One plate carries a pallet robot's lift (origin at its centre, x forward, angles from x): screw blocks at radius 190 and 0, 120, 240° (pilot 48 × 11 long, four M6 on 60, 45° off the radius), guide posts at radius 190 and 60, 180, 300° (pilot 16 × 9, three M6 on 34, one outward) and a gearmotor at radius 280, 210° (pilot 40, M6 at ±22 radially, ±38 across). It lies on M10 seats at (−205, ±200), (−35, ±200), (150, ±200) and (±285, 0), between walls at x = ±300 and y = ±215, with 70 mm pulleys turning 4 mm below the plate, under the screw blocks. A 38 mm lens looks down its centre (M4 at (0, ±33)); brackets need M4 at (125, ±9), (150.4, 102.5) and (134.8, 111.5), a tensioner M6 at (−162.5, −159); two belt sensors' leads come up near (96, 106); braking puts 12.5 kN on the front block; 200 a year.

Three screws must stand parallel, so flatness and bore positions matter most. The blank is laser-cut from S235 and ground on both faces to 11 mm. At that thickness the blocks' pilots end flush and stay clear of the pulleys.

All pilot bores are machined in one set-up from the underside, to H7 and within 0.05 mm of place. The blocks' and posts' screws come from below too. They are countersunk, because under the blocks a cap head would strike a pulley 4 mm away. The blocks' countersinks, 13.4 mm across, cut 0.7 mm into the lower edge of the 48 mm bores, where a full-size screw head would press on the block's pilot. So I ask the blocks' designer for a 1.5 mm chamfer at 45° on the pilots' ends, which clears the heads by 0.8 mm; a 0.5 mm chamfer would still leave an overlap of 0.2 mm. The plate's bores and countersinks suit that pilot as they are.

The outline is 596 × 426 mm, 2 mm short of the walls, with three corners cut off. The eight seat holes are 11 mm for M10, so the plate can be shifted before it is clamped. The lens gets a 44 mm hole and the belt sensors' leads one of 20; there are also four 72 mm openings.

The front block's 12.5 kN under braking is the worst case for bending, and goes to a proof load.

The part in build123d (millimetres):

```python
"""Lift plate. Ground flat on both faces; z = 0 is its underside, from which the blocks and posts are screwed on."""

import math
from build123d import *

PLATE_T = 6
WEB_Y = 218
BAY_Y = WEB_Y - PLATE_T / 2
CROSS_X = 303
SEAT_W = 30
SEATS = [(x, s * (BAY_Y - SEAT_W / 2)) for x in (-205, -35, 150) for s in (1, -1)] + [(s * (CROSS_X - PLATE_T / 2 - SEAT_W / 2), 0) for s in (1, -1)]
SMALL_MOTOR = dict(frame=60, length=150, pilot=50, pcd=70, hole=5.5, flange=8, shaft=14, key=5, reach=30, bolt=5, plug=110)  # 400 W servo flange
LIFT_BOX = dict(cube=62, depth=76, inlet=70, journal=25, motor=SMALL_MOTOR, plugs=-1, flange=(64, 92), holes=(22, 38), pilot=40, shaft=15, key=5, sunk=3)
LIFT_R, SCREW_ANGLES, GUIDE_ANGLES = 190, (0, 120, 240), (60, 180, 300)
LIFT_PLATE_T = 11
LIFT_PLATE_L = 596
LIFT_PLATE_W = 426
BLOCK_PILOT = 48  # the block's pilot needs a 1.5 chamfer on its end, to clear the block screws' heads
BLOCK_PCD = 60
FOOT_PILOT = 16
FOOT_PCD = 34
LIFT_DRIVE_R, LIFT_DRIVE_ANGLE = 280, 210
IDLER_AT = (-166, -159)
IDLER_THROW = 3.5
BRACKET_X = 147
BRACKET_HOLES = [(-22, -9), (-22, 9)]
MONITOR_R = 142
MONITOR_ANGLE = 60
MONITOR_ALONG = -70
MONITOR_LEADS = (-2, -30)
MONITOR_LEAD_HOLE = 20
LENS_HOLE = 44
CAMERA_EARS = 66
CLEAR = {3: 3.4, 4: 4.5, 5: 5.5, 6: 6.6, 8: 9, 10: 11}
SUNK_HEAD = 2.24
SIDES = (1, -1)
CORNERS = [(1, 1), (1, -1), (-1, 1), (-1, -1)]


def polar(r, angle):
    return r * math.cos(math.radians(angle)), r * math.sin(math.radians(angle))


def bolt_circle(pcd, count, start=0):
    return [polar(pcd / 2, start + k * 360 / count) for k in range(count)]


def around(r, angle, points):
    """Points given about a place r out at this angle, with their x pointing outward."""
    (c, s), (x0, y0) = polar(1, angle), polar(r, angle)
    return [(x0 + x * c - y * s, y0 + x * s + y * c) for x, y in points]


def box_holes(size):
    return [(sx * size["holes"][0], sy * size["holes"][1]) for sx, sy in CORNERS]


BLOCK_SCREWS = [p for a in SCREW_ANGLES for p in around(LIFT_R, a, bolt_circle(BLOCK_PCD, 4, 45))]
FOOT_SCREWS = [p for a in GUIDE_ANGLES for p in around(LIFT_R, a, bolt_circle(FOOT_PCD, 3))]
CAMERA_SCREWS = [(0, s * CAMERA_EARS / 2) for s in SIDES]
LIFT_PLATE_BORES = {BLOCK_PILOT: [polar(LIFT_R, a) for a in SCREW_ANGLES], LIFT_BOX["pilot"]: [polar(LIFT_DRIVE_R, LIFT_DRIVE_ANGLE)], FOOT_PILOT: [polar(LIFT_R, a) for a in GUIDE_ANGLES]}
IDLER_SCREW = (IDLER_AT[0] + IDLER_THROW, IDLER_AT[1])
LIFT_PLATE_TAPS = {4: CAMERA_SCREWS + [(BRACKET_X + x, y) for x, y in BRACKET_HOLES] + around(MONITOR_R, MONITOR_ANGLE, [(-x, MONITOR_ALONG + y) for x, y in BRACKET_HOLES]),
                   6: around(LIFT_DRIVE_R, LIFT_DRIVE_ANGLE, box_holes(LIFT_BOX)) + [IDLER_SCREW]}

x, y = LIFT_PLATE_L / 2, LIFT_PLATE_W / 2
with BuildPart() as plate:
    with BuildSketch() as outline:
        Polygon((x, -40), (x, 40), (170, y), (-225, y), (-x, 40), (-x, -y), (170, -y), align=None)
        fillet(outline.vertices(), 12)
        Circle(LENS_HOLE / 2, mode=Mode.SUBTRACT)
        with Locations(*[polar(110, a) for a in (90, 150, 210, 270)]):
            Circle(36, mode=Mode.SUBTRACT)
        with Locations(*around(MONITOR_R, MONITOR_ANGLE, [MONITOR_LEADS])):
            Circle(MONITOR_LEAD_HOLE / 2, mode=Mode.SUBTRACT)
        with Locations(*SEATS):
            Circle(CLEAR[10] / 2, mode=Mode.SUBTRACT)
        for d, spots in (*LIFT_PLATE_BORES.items(), *LIFT_PLATE_TAPS.items()):
            with Locations(*spots):
                Circle(d / 2, mode=Mode.SUBTRACT)
    extrude(amount=LIFT_PLATE_T)
    with Locations(*[Location((x, y, 0), (180, 0, 0)) for x, y in BLOCK_SCREWS + FOOT_SCREWS]):
        CounterSinkHole(CLEAR[6] / 2, 3 * SUNK_HEAD, LIFT_PLATE_T, 90)

result = plate.part
```
